A mop roller in a cleaning robot has to be wetted evenly from above.

Coordinates in mm: x to the left, y to the rear, z from the floor.
- The roller's axis is at y = 173, z = 25. It runs from x = -165 to 143, and its top is at z = 52.
- The module's ceiling is at z = 74.5. A slot in it, from x = -154 to -135, lets the supply through.
- Two saddle clips, 8 wide, are screwed to the ceiling from below at x = -86 and 66. They hold the tube, and no hole may lie under them.
- The supply is a soft hose, 4 inside and 6 outside, that comes down at x = -150 and must end between z = 90 and 110.
- A plate closes the module at x = 146.5.
- Flow is 0.4 l/min at most, of water with mild detergent.
- The far end must open for flushing.
- 400 a year.

Even wetting depends on the tube being wide compared with its outlets. A 5 mm stainless tube with 0.5 mm wall has a bore of 12.6 mm². Eight holes of 1 mm add up to 6.3 mm², half of that, so the pressure hardly falls along the tube. Each hole gives 50 ml/min at full flow.

The holes look straight down onto the roller, 38 mm apart from x = -134 to 132, and the nap spreads the water between them. The weak spot is the roller's right end: the bend keeps the first hole 31 mm from it, and the nap must carry water that far, against 19 mm to the middle of a gap.

The tube lies against the ceiling, about 18 mm above the roller. One bend of 12 mm radius turns it up through the slot to z = 104. That leaves 20 mm of straight tube; the 4 mm hose is stretched over the upper 12 mm, so it ends at z = 92. The other end, at x = 141, is open for flushing, and a rubber plug must shut it at work, or most of the water runs out there. The plug has a 6 mm stem and a 3 mm head. It fits in the 5.5 mm between tube and plate, but can't be drawn out there: to flush, take out the roller and unclip the tube first.

The model, in build123d:

```python
"""Spray tube. Drips on the mop roller; takes 4 x 6 hose, stretched over its end."""

from build123d import *

PANEL_T = 1.5
MODULE_Z = (24, 76)
MOP = (173, 25)
SPRAY_X, SPRAY_D, SPRAY_R, SPRAY_HOLES = (-150, 141), 5, 12, range(-134, 133, 38)
MODULE_CEILING = MODULE_Z[1] - PANEL_T
X, Y, Z = Vector(1, 0, 0), Vector(0, 1, 0), Vector(0, 0, 1)
ON_END = (Align.CENTER, Align.CENTER, Align.MIN)


def at(point, way=Z, across=None):
    """A place with its z along way."""
    way = Vector(way)
    return Plane(point, across or (Y if abs(way.X) > 0.9 else X - way * way.X), way).location


def bore(spots, d, depth, above=0):
    with Locations(*[spot * Pos(0, 0, -depth) for spot in spots]):
        Cylinder(d / 2, depth + above, align=ON_END, mode=Mode.SUBTRACT)


SPRAY_Z, SPRAY_TOP, SPRAY_WALL, SPRAY_HOLE = MODULE_CEILING - SPRAY_D / 2, 104, 0.5, 1

(start, end), y = SPRAY_X, MOP[0]
with BuildPart() as tube:
    with BuildLine():
        FilletPolyline((start, y, SPRAY_TOP), (start, y, SPRAY_Z), (end, y, SPRAY_Z), radius=SPRAY_R)
    with BuildSketch(Plane((start, y, SPRAY_TOP))):
        Circle(SPRAY_D / 2)
        Circle(SPRAY_D / 2 - SPRAY_WALL, mode=Mode.SUBTRACT)
    sweep()
    bore([at((x, y, SPRAY_Z - SPRAY_D / 2), -Z) for x in SPRAY_HOLES], SPRAY_HOLE, 1)

result = tube.part
```
